Two of these slide back to back in one slot across a vacuum pump's rotor and sweep the gas round; 4,000 a year.

- Rotor: 39 mm across, with a 6 mm slot straight through its axis, turning at 1,440 rpm.
- Bore: 51 mm, its axis 5.96 mm from the rotor's. The outer end must follow it all the way round.
- End walls: 20 mm apart.
- A coil spring, 2.8 mm outside and 33 mm free, pushes the pair apart along the slot's middle. It must stay between 27 and 29.5 mm long.
- Up to 1 bar acts across the part that stands out of the rotor.
- Surroundings: mineral oil and water vapour, up to 90 °C. Oil may be scarce for the first turns.

Rubbing on iron with little oil at the start calls for a light material that doesn't seize, so I mill the vane from phenolic laminate. It is 5.92 mm thick and 19.92 mm wide, 0.08 mm under slot and chamber, because laminate grows with heat and oil.

Length is a balance. At 23 mm the vane stands 12 mm out at its furthest and keeps 11 mm in the slot. Where the pair comes closest, 3.4 mm remains between them, so they never meet.

Strength isn't critical: 24 N at 6 mm from the slot's mouth gives about 1.2 MPa. The thickness mainly makes room for the spring's hole, 3 mm wide and 12 mm deep, with almost 1.5 mm of wall on each side. Two such holes and the gap hold the spring at 27.4 to 29 mm.

The tip is a full round of 2.96 mm radius, since the contact line wanders across it each turn. One cutter pass forms both flanks and the tip.

The part in CadQuery (millimetres):

```python
"""Vane."""

import cadquery as cq

ROTOR_L = 20
VANE_PLAY = 0.08  # laminate grows with heat and oil
VANE_T, VANE_L, VANE_HOLE = 6, 23, (3, 12)

slot = VANE_T
length = VANE_L
room = ROTOR_L
hole = VANE_HOLE

r = (slot - VANE_PLAY) / 2
d, depth = hole

vane = (
    cq.Workplane("XY")
    .moveTo(0, -r)
    .lineTo(length - r, -r)
    .threePointArc((length, 0), (length - r, r))
    .lineTo(0, r)
    .close()
    .extrude((room - VANE_PLAY) / 2, both=True)
    .cut(cq.Workplane("YZ").circle(d / 2).extrude(depth))
)

result = vane
```
